A 4U box holds twelve sliding fibre trays and hangs by its rear from 19-inch rails. This part is its floor, side walls and mounting ears. A lid, welded on later, closes top and rear.

Datum: box middle (x, z), mouth plane (y, to the rear).
- Rail faces at y 262, 451 mm clear between them; M6 screws at x ±232.55, z ±50.8. Ears may reach x ±241.3. Total height with lid: 177 mm.
- Tray guides lie against the inner walls, which must be 428.2 mm apart. They are 170 mm high and run from y 0 to 256. M3 screws from inside: y 19, z ±42 and y 200, z ±49.
- Curved tray parts pass round the mouth's edges: at y 0 to 20, stay within x ±232.
- A loaded box weighs 150 N, centred about 155 mm in front of the rails. The walls must not spread, or trays drop out of their guides.
- Dry room; 4,000 a year.

The box hangs from its rear edge, so the walls work as brackets: 150 N × 0.155 m = 23 N m. Each upper screw takes about 90 N of it, with the ears bearing on the rails below.

One blank of 1.5 mm DC01 makes floor, walls, ears and mouth flanges. It is turret-punched, folded with ears and flanges first, spot-welded to the lid and powder coated. For 4,000 a year this needs no press tool.

The ears are 149 mm high and carry slots of 10 × 6.6 mm, which take up the width tolerance of folded walls. At the mouth, far from the rear wall, a 12 mm flange 160 mm high stiffens each wall against spreading. It reaches x ±226 and so clears the trays' curved parts.

The eight M3 threads are cut in collars drawn 1.3 mm outwards. The inner faces stay flat for the guides.

CAD program (CadQuery, mm):

```python
"""Box shell. Floor and walls, with a flange at each side of the mouth and the 19 inch ears at the rear.

The mouth plane, the brief's y 0, is at y = 84 here; x and z are the brief's.
"""

import cadquery as cq

THIN = 1.5  # sheet; a bend's inside radius is one thickness
M6_CLEAR = 6.6
M3_COLLAR = 1.3
RAIL_Y = 346
COLUMNS = 465.1
EARS = 482.6
BOX_H = 177
BOX_Y = 84
BOX_FLAT = (BOX_Y + 5, RAIL_Y - 5)  # floor and lid, between the bends of front flanges and ears
EAR_H = 149
EAR_Z = 50.8
MOUTH_FLANGE = (12, 160)
PITCH = 14
TRAY_W = 420
SIDE_PLAY = 0.6
TRACK_T = 3.5
BOX_IN = TRAY_W / 2 + SIDE_PLAY + TRACK_T  # from the middle to a box's inner wall
TRACK_SCREWS = [(x, k * PITCH) for x, k in ((19, -3), (19, 3), (200, -3.5), (200, 3.5))]  # of the tray guides: distance behind the mouth, and height from the middle


def section(t, root, end, reach):
    """The section of bent sheet."""
    step = t if end > root else -t
    return (
        cq.Workplane("XY")
        .moveTo(BOX_IN, root)
        .lineTo(BOX_IN, end - 2 * step)
        .tangentArcPoint((BOX_IN + 2 * t, end), relative=False)
        .lineTo(reach, end)
        .lineTo(reach, end - step)
        .lineTo(BOX_IN + 2 * t, end - step)
        .tangentArcPoint((BOX_IN + t, end - 2 * step), relative=False)
        .lineTo(BOX_IN + t, root)
        .close()
    )


def collars(body, places, d, t, high):
    """Tapped holes, each with a drawn collar on the far side of the sheet."""
    drawn = (
        cq.Workplane("YZ", origin=(BOX_IN, BOX_Y, 0))
        .pushPoints(places)
        .circle((d + t) / 2)
        .extrude(t + high)
    )
    bores = (
        cq.Workplane("YZ", origin=(0, BOX_Y, 0))
        .pushPoints(places)
        .circle(d / 2)
        .extrude(BOX_IN + t + high, both=True)
    )
    return body.union(drawn).union(drawn.mirror("YZ")).cut(bores)


front, rear = BOX_FLAT
inside = (
    cq.Workplane("XY", origin=(0, front, THIN - BOX_H / 2))
    .box(2 * BOX_IN, rear - front, BOX_H - 3 * THIN, centered=(True, False, False))
    .faces("<Z").edges("|Y").fillet(THIN)
)
shell = (
    cq.Workplane("XY", origin=(0, front, -BOX_H / 2))
    .box(2 * (BOX_IN + THIN), rear - front, BOX_H - 2 * THIN, centered=(True, False, False))
    .faces("<Z").edges("|Y").fillet(2 * THIN)
    .cut(inside)
)

for root, end, reach, high in (
    (rear, RAIL_Y, EARS / 2, EAR_H),
    (front, BOX_Y, BOX_IN + MOUTH_FLANGE[0], MOUTH_FLANGE[1]),
):
    flange = section(THIN, root, end, reach).extrude(high / 2, both=True)
    shell = shell.union(flange).union(flange.mirror("YZ"))

slots = (
    cq.Workplane("XZ", origin=(0, RAIL_Y, 0))
    .rarray(COLUMNS, 2 * EAR_Z, 2, 2)
    .slot2D(10, M6_CLEAR)
    .extrude(THIN)
)
shell = shell.cut(slots)
shell = collars(shell, TRACK_SCREWS, 3, THIN, M3_COLLAR)

result = shell
```
